Cushion for the heel of a prosthetic foot, between its leaf spring and its shell. Datum: the ball's floor level, under the leg's axis.

- The leaf's underside is 24.8 mm up on the axis and rises 17° to the rear. The leaf is 51 mm wide with a round end about 56 mm behind the axis, and widens slightly forward. From 48.6 mm ahead of the axis a slot splits it into two toes, which bend each by itself.
- Under the leaf sits a 4.76 mm plate reaching 8.5 mm round three screws: two 20.9 mm behind the axis, 9 mm to each side, and one 32.4 mm behind on the centre line. Heads stand up to 4.4 mm below it. Keys of 4 and 5 mm must reach them.
- The shell's heel bed is 9 mm up. It locks over a lip with its top at 17.5 mm and its tip 68 mm behind the axis.
- Give of 4 to 8 mm at 1,180 N, 45 mm behind the axis; 2,065 N proof; two million steps.
- Water must drain.
- 1,000 pieces a year.

At the heel's contact there are about 30 mm between shell and leaf, so 6 mm of give means a squeeze of one fifth. Microcellular polyurethane at 0.55 g/cm³ suits that and weighs about half as much as solid rubber. The give is an estimate to be tested.

It is foamed in a shut two-part mould, which gives it a closed skin and forms the lip in the same shot. The sloping top is glued to the leaf. Its flanks stay 0.5 mm inside the leaf's, and the top edge is rounded to 0.8 mm so that the glue's bead lies in the seam.

A recess clears the plate by 2 mm at the sides and 1 mm in front. Its level floor, at 14 mm, stays clear of the screw heads when the heel is fully squeezed. Under each screw a 10 x 8 mm slot goes through the sole: it passes the key and lets water out.

CAD program (CadQuery, mm):

```python
"""Heel wedge. Foamed heel cushion. Its origin lies on the ball's floor level, under the leg's axis; the toes point to -y."""

from math import cos, radians, sin, tan
import cadquery as cq

SLOPE = 17  # degrees, of the spring's rear
SEAT_Z = 33.2  # where the leg's axis meets the top of the spring
DECK_Z = 50  # above the whole wedge
CLAMP_T = 8
REAR_W = 51
FLARE = 1.6  # degrees by which each flank opens toward the ball
FLARE_Y = 3
FLARE_R = 1400
WEDGE_INSET = 0.5  # inside the spring's flanks
WEDGE_AT = -52  # its blunt front, down the slope from the axis
HEEL_Y = 31.8  # centre of the round back
HEEL_HEIGHT = 9
SOLE = [(70, HEEL_HEIGHT), (47, HEEL_HEIGHT), (16, 9.7), (-3, 11), (-17, 11.9), (-33, 10.4), (-50, 6.7)]  # y, z
LIP_Z = 17.5
LIP_R = 4
LIP_CORNER_Y = 47.2
LIP = [(19, 57.4), (13, 64.2), (7, 67.3), (0, 68)]  # x, y: the lip that locks into the foot shell
WEDGE_R = 0.8
LIP_EDGE_R = 0.7
RECESS_PLAY = 2  # round the backing plate
RECESS_Z, RECESS_R = 14, 3  # its level floor lies 8.5 under the M6 heads and 10.7 under the M8, and the heel's full give lifts it 6 and 7
PASSAGE_L, PASSAGE_W = 10, 8  # through the sole under each screw: passes the key, and drains
PASSAGE_DEPTH = 21  # under the spring, where it is centred on the slanted screw
REAR_SCREW_AT = 30  # M8, up the slope from the axis
SIDE_SCREW_X, SIDE_SCREW_AT = 9, 18  # two M6, to each side and up the slope from the axis
PLATE_T = 4.76  # does not dish under the screw heads
PLATE_MARGIN = 8.5  # its edge, from the middle of each screw
SEAT = cq.Plane((0, 0, SEAT_Z), (1, 0, 0), (0, -sin(radians(SLOPE)), cos(radians(SLOPE))))
UNDERSIDE = cq.Plane(SEAT.toWorldCoords((0, 0, -CLAMP_T)), SEAT.xDir, SEAT.zDir)
REAR_SCREW = (0, REAR_SCREW_AT)
SIDE_SCREWS = [(hand * SIDE_SCREW_X, SIDE_SCREW_AT) for hand in (-1, 1)]
SCREWS = [*SIDE_SCREWS, REAR_SCREW]
FAR = 250  # beyond every piece


def on_slope(plane, along, above=0):
    """y and z of a point that lies so far up the slope of a plane, and so far above it."""
    point = plane.toWorldCoords((0, along, above))
    return point.y, point.z


def flank_x(y, inset=0):
    """Half the spring's width where its flanks run straight."""
    return REAR_W / 2 - inset + (FLARE_Y - y) * tan(radians(FLARE))


def wedge_plan():
    """The wedge from above: flanks just inside the spring's, and the lip."""
    x, front = REAR_W / 2 - WEDGE_INSET, SOLE[-1][0]
    bend = FLARE_R * tan(radians(FLARE / 2))  # from the flank's corner to each end of its arc
    dx, dy = bend * sin(radians(FLARE)), bend * cos(radians(FLARE))
    return (
        cq.Workplane()
        .moveTo(x, LIP_CORNER_Y)
        .lineTo(x, FLARE_Y + bend)
        .tangentArcPoint((dx, -bend - dy))
        .lineTo(flank_x(front, WEDGE_INSET), front)
        .lineTo(-flank_x(front, WEDGE_INSET), front)
        .lineTo(-x - dx, FLARE_Y - dy)
        .tangentArcPoint((dx, bend + dy))
        .lineTo(-x, LIP_CORNER_Y)
        .spline([*[(-u, v) for u, v in LIP], *LIP[-2::-1], (x, LIP_CORNER_Y)], includeCurrent=True)
        .close()
    )


plan, back_r = wedge_plan(), REAR_W / 2 - WEDGE_INSET

# the round back, which sweeps out into the top of the lip
back = (
    cq.Workplane("YZ")
    .moveTo(HEEL_Y, 0)
    .lineTo(FAR, 0)
    .lineTo(FAR, LIP_Z)
    .lineTo(HEEL_Y + back_r + LIP_R, LIP_Z)
    .tangentArcPoint((-LIP_R, LIP_R))
    .lineTo(HEEL_Y + back_r, DECK_Z)
    .lineTo(HEEL_Y, DECK_Z)
    .close()
    .revolve(360, (HEEL_Y, 0), (HEEL_Y, 1))
    .union(cq.Workplane(origin=(0, HEEL_Y - FAR, 0)).box(FAR, FAR, DECK_Z, centered=(True, False, False)))
)

# over the backing plate and the screw heads
passages = (
    cq.Workplane()
    .pushPoints([(x, on_slope(UNDERSIDE, at, -PASSAGE_DEPTH)[0]) for x, at in SCREWS])
    .slot2D(PASSAGE_L, PASSAGE_W, 90)
    .extrude(DECK_Z)
)
recess = (
    cq.Workplane(origin=(0, 0, RECESS_Z))
    .polyline([(x, on_slope(UNDERSIDE, at, -PLATE_T)[0]) for x, at in SCREWS])
    .close()
    .offset2D(PLATE_MARGIN + RECESS_PLAY)
    .extrude(DECK_Z)
    .faces("<Z")
    .edges()
    .fillet(RECESS_R)
    .union(passages)
)

half = (
    cq.Workplane("YZ")
    .spline(SOLE)
    .lineTo(SOLE[-1][0], DECK_Z)
    .lineTo(SOLE[0][0], DECK_Z)
    .close()
    .extrude(REAR_W)
)
under_spring = cq.Workplane(UNDERSIDE).center(0, WEDGE_AT + FAR / 2).rect(FAR, FAR).extrude(-FAR)
wedge = (
    half.union(half.translate((-REAR_W, 0, 0)))
    .intersect(plan.extrude(DECK_Z))
    .intersect(back)
    .intersect(under_spring)
)

sole = wedge.faces("%EXTRUSION").faces("<X")  # the sole's -x half
corners = [
    wedge.edges(cq.selectors.NearestToPointSelector((side * back_r, LIP_CORNER_Y, (HEEL_HEIGHT + LIP_Z) / 2))).val()
    for side in (-1, 1)
]
seam = wedge.faces(cq.selectors.ParallelDirSelector(UNDERSIDE.zDir)).edges("not <Y")  # the glue's bead lies in it
wedge = wedge.newObject(sole.edges().vals() + corners + seam.vals()).fillet(WEDGE_R)
wedge = wedge.faces("|Z").edges(">Y").fillet(LIP_EDGE_R)

result = wedge.cut(recess)
```
